- Protects a cable where it climbs out of a hollow steel shaft through a milled side window, inside an oil-filled conveyor drum.
- Shaft: 20 mm across, standing still. Window: 28 mm along the shaft, 10 mm wide, with round ends.
- A 9 mm bore on the shaft's axis opens into one end of the window, so the steel edge there starts 4.5 mm above the axis.
- Cable: 7 mm across. It is pushed through after this part is in place. Beyond the window's other end it is strapped down, with its underside 11.5 mm from the shaft's axis.
- A pull on the cable draws it up against the first edge and down onto the second.
- Room along the shaft, from the window's middle: 18 mm toward the bore's entry, where a housing turns, and 17 mm toward the strap.
- Mineral oil, up to 80 °C.
- One per drum, 20,000 a year.

The window's steel edges would cut the jacket when the cable is fed through or pulled, so they need a soft lining that stays put in hot oil. I chose nitrile rubber, compression moulded and parted at the top of the flange.

The lining is 1.2 mm thick. In the 10 mm window that leaves about 7.6 mm for the 7 mm cable. Its outside is 0.2 mm larger than the window all round, so it grips while the cable is threaded.

It reaches down to 4.2 mm above the shaft's axis. That is 0.3 mm past the edge where the bore breaks in, so a slack cable bears on rubber there. A pulled cable doesn't: it pushes this end of the lining upward, where only the light grip holds it, and after 0.3 mm of slip the jacket bears on the steel edge. Left sharp, that edge would cut the jacket, so I ask the shaft's designer to round it to a 0.5 mm radius. A taut cable climbs from the bore at nearly 30°, so it bears on the part of the round next to the bore's roof. An upright lollipop cutter can't reach that part, because its neck meets the window's end first. Leaned 45° toward the strap, a 6 mm cutter with a 3 mm neck mills the whole round through the window. The grommet suits the rounded edge: it still grips the window's end from 5 mm above the axis upward.

A flange overlaps the window by 1.2 mm all round and is hollowed underneath to the shaft's 10 mm radius, so it can't be pushed through. Its flat top lies 11.2 mm from the axis and passes just under the strapped cable, which then keeps the grommet in.

The part in build123d (millimetres):

```python
"""Grommet. Lines the shaft's window; its flange lies on the shaft all round, and the clamped cable keeps it in.

The origin is at the window's middle on the shaft's surface, 10 mm above the shaft's axis; x runs along the shaft and z outward.
"""

from build123d import *

SHAFT_D = 20
WINDOW_L = 28
WINDOW_W = 10
GROMMET_T, GROMMET_L, GROMMET_GRIP = 1.2, 5.8, 0.2

with BuildPart() as grommet:
    with BuildSketch(Plane.XY.offset(GROMMET_T)):
        SlotOverall(WINDOW_L + 2 * GROMMET_T, WINDOW_W + 2 * GROMMET_T)
    extrude(amount=-GROMMET_L)
    with Locations((0, 0, -SHAFT_D / 2)):
        Cylinder(SHAFT_D / 2, 2 * WINDOW_L, rotation=(0, 90, 0), mode=Mode.SUBTRACT)
    with BuildSketch(Plane.XY.offset(GROMMET_T)):
        SlotOverall(WINDOW_L + 2 * GROMMET_GRIP, WINDOW_W + 2 * GROMMET_GRIP)
    extrude(amount=-GROMMET_T - GROMMET_L)
    with BuildSketch():
        SlotCenterToCenter(WINDOW_L - WINDOW_W, WINDOW_W + 2 * (GROMMET_GRIP - GROMMET_T))
    extrude(amount=GROMMET_L, both=True, mode=Mode.SUBTRACT)

result = grommet.part
```
